- Guards two M4 terminals, at x ±14, on a transformer's deck: IP30, V-0, 20,000 a year.
- Datum: middle of the deck; y to the back. Sizes in mm.
- Deck 50.5 × 16.6.
- Uprights 14.5 tall: two end guides, outer faces x ±22.7, 12.8 deep; a partition 3 thick at x 0, 12.9 deep.
- Barb on the partition's back, 2.8 wide: peak at y 7.16, 3.0 to 3.4 up; 45° flank below, 30° lead-in above.
- Posts from x ±24.95 to ±29, 5 deep, 4.4 tall; 1.4 hole along y at x ±27.3, 1.7 up, for a 1 mm seal wire.
- Leads leave at the back: 2.5 mm² lugs, or sleeved 6 mm² lugs up to 7.4 across.
- On and off by hand, 5 to 40 N.

The cover needs a spring, so I mould it in V-0 polycarbonate with 1.6 mm walls. Without its ears it measures 49.5 × 16.2 × 17.5 mm, which leaves 0.2 mm to each post and clears the uprights.

Two slits free a tab 11 mm wide and 15 mm long in the back wall; its 4 × 3 mm eye takes the barb. It bends 0.7 mm, a strain of 3 × 1.6 × 0.7 / (2 × 12.5²) = 1.1%. The side force is about 9.5 N, so at a friction of 0.3 it goes on with 10 N and comes off with 18 N.

Two ears straddle each post, and their 1.4 mm holes line up with the post's for the seal wire.

Each lead has a knock-out on 0.4 mm webs. The tongue opens 5.5 × 6.3 mm, the arch round it 9 × 8.4 mm, so the fitter opens no more than the lug needs. Unbroken, the port slits are 1 mm wide at most.

The part in build123d (millimetres):

```python
"""Terminal cover. Origin in the middle of the rim."""

from build123d import *

draft_angle = 1
seal_x, seal_h, seal_d = 27.3, 1.7, 1.4
post_d = 5
cover_w, cover_d, cover_h, cover_r = 49.5, 16.2, 17.5, 1
cover_wall = 1.6
ear_t, cover_play = 1.8, 0.2
port_w, port_h, wide_port_w, wide_port_h = 5.5, 6.3, 9, 8.4
web_t, web_w, web_up, slit_w, wide_slit_w = 0.4, 2, 2, 1, 0.5
tab_w, tab_h, eye_w, eye_h, eye_up = 11, 15, 4, 3, 2.5
terminal_x = 14
SIDES = (-1, 1)


def drafted(profile, start, end, angle=draft_angle):
    """Prisms that have the profile's sizes at z = start and narrow toward z = end; a negative angle widens them."""
    plane = Plane.XY.offset(start)
    prisms = []
    for face in profile.faces():
        with BuildPart() as prism:
            extrude(face.moved(plane.location), amount=end - start, dir=(0, 0, 1))
            draft(prism.faces().filter_by(Plane.XY, reverse=True), plane, angle if end > start else -angle)
        prisms.append(prism.part)
    return prisms


def rectangles(width, height, places):
    with BuildSketch() as outline:
        with Locations(*places):
            Rectangle(width, height)
    return outline.sketch


def cover_room(thickness=cover_wall):
    """The hollow behind side walls of this thickness."""
    with BuildPart() as room:
        add(drafted(rectangles(cover_w - 2 * thickness, cover_d - 2 * thickness, [(0, 0)]), 0, cover_h - cover_wall))
        fillet(room.edges().filter_by_position(Axis.Z, 1, cover_h), cover_wall / 3)
    return room.part


def port_slits():
    """Two arched slits at each lead port, bridged by thin webs: one holds the tongue, three the arch round it."""
    with BuildSketch(Plane.XZ) as bridges:
        with GridLocations(2 * terminal_x, 0, 2, 1):
            Rectangle(web_w, 3 * wide_port_h)
            with Locations(*[(side * wide_port_w / 2, web_up) for side in SIDES]):
                Rectangle(2 * slit_w, web_w)
    with BuildPart() as webs:
        extrude(bridges.sketch, amount=cover_d, dir=(0, 1, 0))
        add(cover_room(cover_wall - web_t), mode=Mode.INTERSECT)
    with BuildPart() as slits:
        with BuildSketch(Plane.XZ):
            with GridLocations(2 * terminal_x, 0, 2, 1):
                for width, height, slit in ((wide_port_w, wide_port_h, wide_slit_w), (port_w, port_h, slit_w)):
                    SlotOverall(2 * height, width, rotation=90)
                    SlotOverall(2 * (height - slit), width - 2 * slit, rotation=90, mode=Mode.SUBTRACT)
        extrude(amount=cover_d, dir=(0, 1, 0))
        add(webs.part, mode=Mode.SUBTRACT)
    return slits.part


ear_y, root = post_d / 2 + cover_play, cover_w / 2 - cover_wall / 2
with BuildPart() as part:
    add(drafted(rectangles(cover_w, cover_d, [(0, 0)]), 0, cover_h))
    fillet(part.edges().filter_by_position(Axis.Z, 1, cover_h), cover_r)
    # an ear to each side of each post
    with BuildSketch(Plane.XZ.offset(ear_y), Plane.XZ.offset(-ear_y - ear_t)):
        with Locations((root, 0)):
            Rectangle(seal_x - root, 2 * seal_h, align=Align.MIN)
        with Locations((seal_x, seal_h)):
            Circle(seal_h)
            Circle(seal_d / 2, mode=Mode.SUBTRACT)
        mirror(about=Plane.YZ)
    extrude(amount=ear_t)
    add(cover_room(), mode=Mode.SUBTRACT)
    add(port_slits(), mode=Mode.SUBTRACT)
    # slits in the back wall free the spring tab, whose eye takes the barb
    with BuildSketch(Plane.XZ):
        with GridLocations(tab_w + slit_w, 0, 2, 1):
            SlotOverall(2 * tab_h, slit_w, rotation=90)
        with Locations((0, eye_up + eye_h / 2)):
            Rectangle(eye_w, eye_h)
    extrude(amount=cover_d, dir=(0, 1, 0), mode=Mode.SUBTRACT)

result = part.part
```
